In a mobile robot's axle, one plate carries the steering of a drive wheel loaded with up to 8.1 kN. Measured from the steering axis, it is welded between two cheeks 164 mm apart, and along its edge at y = -166 to the axle's shelf; from below it takes a slewing ring whose inner race is 145.8 mm across, with a 100 mm bore for a cable and six M8 threads on a 120 mm circle, and whose toothed outer race, 205 mm across, ends 4 mm below the inner race's upper face. On top, at y = -125, sits a gear motor 72 mm square with a 50 mm pilot and four M6 threads on a 70 mm circle. Steering must end at ±95° under 380 Nm, against stops on the wheel's fork at 43 to 48 mm radius, whose faces stand 108° to either side of +y; a pinion guard (M4 at x = ±48, y = -135) and a cable clamp (M4 at x = 49, y = -70) are also held. We need 400 a year.

The plate has to hold a gear mesh at 125 mm centres and survive welding. I use 12.7 mm S355, laser-cut. The ring's recess and the motor's seat are cut in one set-up after the axle is welded, so distortion cannot shift the mesh.

The recess is 145.85 mm across and 1.5 mm deep, which centres the race with 0.05 mm of play. That leaves 2.5 mm between deck and turning gear. A button head would strike there, so the four motor screws are countersunk from below.

The plate runs from y = -166, just past the gearbox, to y = 85, past the race.

A tongue 26° wide reaches into the bore to a 36 mm radius and meets the fork's stops: 108° less half the tongue gives 95°. At 45 mm radius, 380 Nm is 8.4 kN. Over a root of 22 x 11 mm, that is about 34 MPa in shear.

CAD program (CadQuery, mm):

```python
"""Drive deck. Around the steering axis. The ring's recess and the gearbox's seat are cut in one set-up of the welded axle, and fix the mesh."""

import math
import cadquery as cq

PLATE_13 = 12.7
CLEAR = {3: 3.4, 4: 4.5, 5: 5.5, 6: 6.6, 8: 9, 10: 11, 12: 13.5}
SUNK_HEAD = 2.24  # ISO 10642, times the thread size


def circle_of(radius, count, start=0, about=(0, 0)):
    """Points evenly spaced on a bolt circle."""
    turns = [math.radians(start + 360 * k / count) for k in range(count)]
    return [(about[0] + radius * math.cos(a), about[1] + radius * math.sin(a)) for a in turns]


CHEEK_IN = 82
DRIVE_DECK_ENDS = (-166, 85)
SEAT_DEEP, SEAT_PLAY, RACE_GAP = 1.5, 0.05, 0.2  # the slewing ring's inner race is centred by a milled recess
STEER_MODULE, STEER_TEETH, STEER_PINION_TEETH = 2.5, 80, 20
STEER_RING_BORE, STEER_RACEWAY = 100, 146
STEER_PINION_AT = (0, -STEER_MODULE * (STEER_TEETH + STEER_PINION_TEETH) / 2)
STEER_INNER_HOLES = circle_of(60, 6)
STEER_SEAT = STEER_RACEWAY - RACE_GAP + SEAT_PLAY
STOP_R = 36
STOP_ANGLE = 13
NIP_HOLES = [(-48, -135), (48, -135)]
COIL_R = 64
COIL_CLAMP_Y = -70
COIL_BORE_AT = (7, 16)
COIL_SCREW_X = -8
GEARBOX_PILOT = 50
GEARBOX_HOLES = circle_of(35, 4, 45)

near, far = DRIVE_DECK_ENDS
flanks = [circle_of(r, 1, 90 + side * STOP_ANGLE)[0] for r, side in ((STOP_R, -1), (STEER_RING_BORE, -1), (STEER_RING_BORE, 1), (STOP_R, 1))]
tongue = cq.Workplane("XY").polyline(flanks).close().extrude(PLATE_13)  # the tongue that stops the steering
bore = cq.Workplane("XY").circle(STEER_RING_BORE / 2).extrude(PLATE_13).cut(tongue)

deck = (
    cq.Workplane("XY", origin=(0, near, 0))
    .box(2 * CHEEK_IN, far - near, PLATE_13, centered=(True, False, False))
    .cut(bore)
    .faces("<Z").workplane(origin=(0, 0, 0))
    .circle(STEER_SEAT / 2).cutBlind(-SEAT_DEEP)
    .faces(">Z").workplane(origin=(0, 0, 0))
    .pushPoints(STEER_INNER_HOLES).hole(CLEAR[8])
    .faces(">Z").workplane(origin=(0, 0, 0))
    .pushPoints([STEER_PINION_AT]).hole(GEARBOX_PILOT)
    .faces("<Z").workplane(origin=(*STEER_PINION_AT, 0))
    .pushPoints(GEARBOX_HOLES).cskHole(CLEAR[6], SUNK_HEAD * 6, 90)
    .faces(">Z").workplane(origin=(0, 0, 0))
    .pushPoints(NIP_HOLES + [(COIL_R - COIL_BORE_AT[0] + COIL_SCREW_X, COIL_CLAMP_Y)]).hole(4)
)

result = deck
```
